Wanted: the small pulley on the motor of a powered ankle.

It drives an HTD 3M belt, 9 mm wide, to a 35-tooth pulley, and the reduction must lie between 2.3 and 2.4. The large pulley has a flange above the belt and none below.

Measure from the shoulder of the motor's shaft. From there up, the shaft is 5 mm thick and 16.5 mm long. It has a flat 0.5 mm deep and 4 mm high, centred 3.5 mm above the shoulder. The belt runs from 7.5 to 16.5 mm.

The motor gives 0.76 Nm at its peak, in both directions and several thousand times a day, and turns at up to 9,400 rpm. The pulley must come off for service with a hex key. It runs dry, inside a closed housing. Yearly number: 200.

35 teeth over 15 is 2.33, and neither 14 nor 16 stays inside the band. Fifteen teeth of 3 mm pitch give a pitch radius of 7.16 mm, so the belt pulls with 0.76 / 0.00716 = 106 N at most.

The pulley is turned from 7075-T6 and its grooves are milled. Aluminium keeps the inertia low on a shaft that reverses at every step. Between the groove's bottom and the bore, 3 mm of metal is left.

The toothed part is 9.8 mm long, 0.4 mm more than the belt at each edge. Below it the hub is 16.4 mm across, a little more than the belt's back at 16 mm, so it serves as the lower flange that the large pulley lacks. The hub also gives length for an M4x5 set screw, 3.5 mm above the shoulder, which bears on the shaft's flat.

An M3 screw would be too small. By handbook figures it holds about 0.8 kN at the shaft's surface, which is 0.8 x 2.5 = 2 Nm. That is 2.6 times the peak, and a torque that keeps reversing calls for at least 4, or the screw works loose and the pulley creeps. M4 holds about 1.5 kN, so 3.75 Nm or 4.9 times the peak. The M4 screw's 2.5 mm tip fits on the flat, which is 3 mm wide, and its hole leaves 1.5 mm of the hub below it. Medium threadlocker keeps it tight, and a hex key still undoes it.

The part in FreeCAD (millimetres):

```python
"""Motor pulley. The shoulder of the motor's shaft is at z = 14, and z points up the shaft."""

import math
import FreeCAD as App
import Part
from FreeCAD import Vector

belt_pitch = 3
belt_w = 9
belt_z = 21.5
motor_teeth = 15
groove_d = 1.9
groove_in = 0.3
tooth_r = 0.3
pitch_line = 0.38
belt_margin = 0.4
pulley_seat_z, pulley_bore, hub_d, set_z = 14, 5, 16.4, 17.5
screw_top = 38.5
teeth_z = (belt_z - belt_margin, belt_z + belt_w + belt_margin)


def polar(r, angle):
    return Vector(r * math.cos(angle), r * math.sin(angle), 0)


def tip_r(teeth):
    return teeth * belt_pitch / math.pi / 2 - pitch_line


def toothed(teeth):
    """The outline of an HTD 3M pulley."""
    tip = tip_r(teeth)
    groove_at = tip - groove_in
    round_at = tip - tooth_r
    reach = groove_d / 2 + tooth_r
    pitch = 2 * math.pi / teeth
    # angle between the centres of a groove and of the rounding at its edge
    swing = math.acos((groove_at**2 + round_at**2 - reach**2) / (2 * groove_at * round_at))

    def rounding(angle, side):
        """The ends and the middle of a tooth's rounding, from the tip to the groove."""
        center = polar(round_at, angle + side * swing)
        on_tip = polar(tip, angle + side * swing)
        on_groove = center + (polar(groove_at, angle) - center) * (tooth_r / reach)
        middle = center + (on_tip + on_groove - center * 2).normalize() * tooth_r
        return on_tip, middle, on_groove

    edges = []
    for k in range(teeth):
        angle = k * pitch
        a, a_mid, b = rounding(angle, -1)
        d, d_mid, c = rounding(angle, 1)
        next_tip = polar(tip, angle + pitch - swing)
        edges += [
            Part.Arc(a, a_mid, b).toShape(),
            Part.Arc(b, polar(groove_at - groove_d / 2, angle), c).toShape(),
            Part.Arc(c, d_mid, d).toShape(),
            Part.Arc(d, polar(tip, angle + pitch / 2), next_tip).toShape(),
        ]
    return Part.Face(Part.Wire(edges))


teeth = toothed(motor_teeth)
teeth.translate(Vector(0, 0, teeth_z[0]))

pulley = Part.makeCylinder(hub_d / 2, teeth_z[0] - pulley_seat_z, Vector(0, 0, pulley_seat_z))
pulley = pulley.fuse(teeth.extrude(Vector(0, 0, teeth_z[1] - teeth_z[0]))).removeSplitter()
pulley = pulley.cut(Part.makeCylinder(pulley_bore / 2, screw_top))
pulley = pulley.cut(Part.makeCylinder(2, hub_d / 2, Vector(-hub_d / 2, 0, set_z), Vector(1, 0, 0)))  # M4 set screw

result = pulley
Part.show(result)
```
